Between two joined busbar housings, 150 mm wide, a 130 mm gap must be closed by one of these below and one above, 8,000 a year, to IP52 and with earth carried across. Measured from the first housing's end toward the next, M5 screws hold it at -20, 150 and, below, 203 mm, and other screws' heads, 8 mm across and 3.5 mm high, stand out at -38 and 168 mm, all 36 mm either side of centre. Side cheeks, 152 mm apart outside, take M4 screws through the lower one at 44 and 90 mm, 9 mm in from the housing's broad face; on one of them a 29 mm spring washer sits at 65 mm, 31 mm in. Foam strips lie across it at both housing ends. While a joint is made, half of a 16 kg length, 78 N, rests on the lower one about 200 mm out.

The part is a shallow channel in 1.5 mm galvanised steel, turret-punched and folded, since 8,000 a year with plain bends need no die of their own.

A flat strip would bend under the waiting length: 78 x 220 / (144 x 1.5² / 6) = 318 MPa at the first screws, whose holes leave 144 mm of its width, more than this soft steel can be relied on to take. Two lips, 16 mm deep inside, bring it to about 78 x 220 / 269 mm³ = 64 MPa there, and 78 x 156 / 199 mm³ = 61 MPa at the cheek holes. They also take the cheek screws and end 0.5 mm short of the spring washer.

The channel is 152 mm wide inside, which fits the cheeks and leaves a housing 1 mm a side as it slides in. It is 300 mm long and overlaps the first housing by 65 mm and the next by 105 mm, where two rows of screws need the length. Holes of 9 mm let the other screws' heads through, so the cover lies flat. A middle rib leaves a groove under the foam: IP52 is to be tested. Earth points are masked from the paint.

The part in FreeCAD (millimetres):

```python
"""Flange cover, drawn as the lower one. x = 0 is the first housing's end, and the next housing lies toward -x;
z = 0 is the housings' middle plane, 31 above their lower broad face."""

import FreeCAD as App
import Part
from FreeCAD import Vector

SIDES = (-1, 1)
HALF_W = 75
HALF_H = 31
COVER_HOLE_X, COMB_X, TRAY_HOLE_X, HOLE_Y = 20, 38, 73, 36
JOINT_X = -65
COVER_X, COVER_Y, COVER_T, COVER_LIP = (-235, 65), HALF_W + 1, 1.5, 16
CHEEK_X = -67
CHEEK_HOLES = 23
CHEEK_HOLE_Z = -22


def pad(length, width, height, x, z):
    """A block that narrows downwards from z at 45 degrees."""
    block = Part.makeWedge(
        -length / 2, 0, -width / 2, -width / 2 + height, -length / 2 + height,
        length / 2, height, width / 2, width / 2 - height, length / 2 - height,
    )
    block.Placement = App.Placement(Vector(x, 0, z), App.Rotation(Vector(1, 0, 0), -90))
    return block


def trough(half_width, z0, z1, r):
    """A block along the cover with its two lower long edges rounded."""
    length = COVER_X[1] - COVER_X[0]
    block = Part.makeBox(length, 2 * half_width, z1 - z0, Vector(COVER_X[0], -half_width, z0))
    edges = [e for e in block.Edges if e.BoundBox.ZMax < z0 + 0.01 and e.BoundBox.XLength > length / 2]
    return block.makeFillet(r, edges)


COVER_RIB = (sum(COVER_X) / 2, COVER_X[1] - COVER_X[0] - 10, 3, 1.5)  # middle, length, width, depth

middle, length, width, height = COVER_RIB
top = COVER_LIP - HALF_H
part = trough(COVER_Y + COVER_T, -HALF_H - COVER_T, top, 2 * COVER_T)
part = part.cut(trough(COVER_Y, -HALF_H, top, COVER_T))

holes = []
screws = (COVER_HOLE_X, 2 * JOINT_X - COVER_HOLE_X, 2 * JOINT_X - TRAY_HOLE_X)
heads = (COMB_X, 2 * JOINT_X - COMB_X)
for d, rows in ((5.5, screws), (9, heads)):  # the other screws' heads pass through
    for x in rows:
        for s in SIDES:
            holes.append(Part.makeCylinder(d / 2, 3 * COVER_T, Vector(x, HOLE_Y * s, -HALF_H - 2 * COVER_T)))
for s in SIDES:
    start = Vector(CHEEK_X + CHEEK_HOLES * s, -COVER_Y - 5, CHEEK_HOLE_Z)
    holes.append(Part.makeCylinder(4.5 / 2, 2 * (COVER_Y + 5), start, Vector(0, 1, 0)))
part = part.cut(holes)

part = part.fuse(pad(length + 2 * height, width + 2 * height, height, middle, -HALF_H - COVER_T)).removeSplitter()
part = part.cut(pad(length + 2 * height, width + 2 * height, height, middle, -HALF_H))

result = part.removeSplitter()
Part.show(result)
```
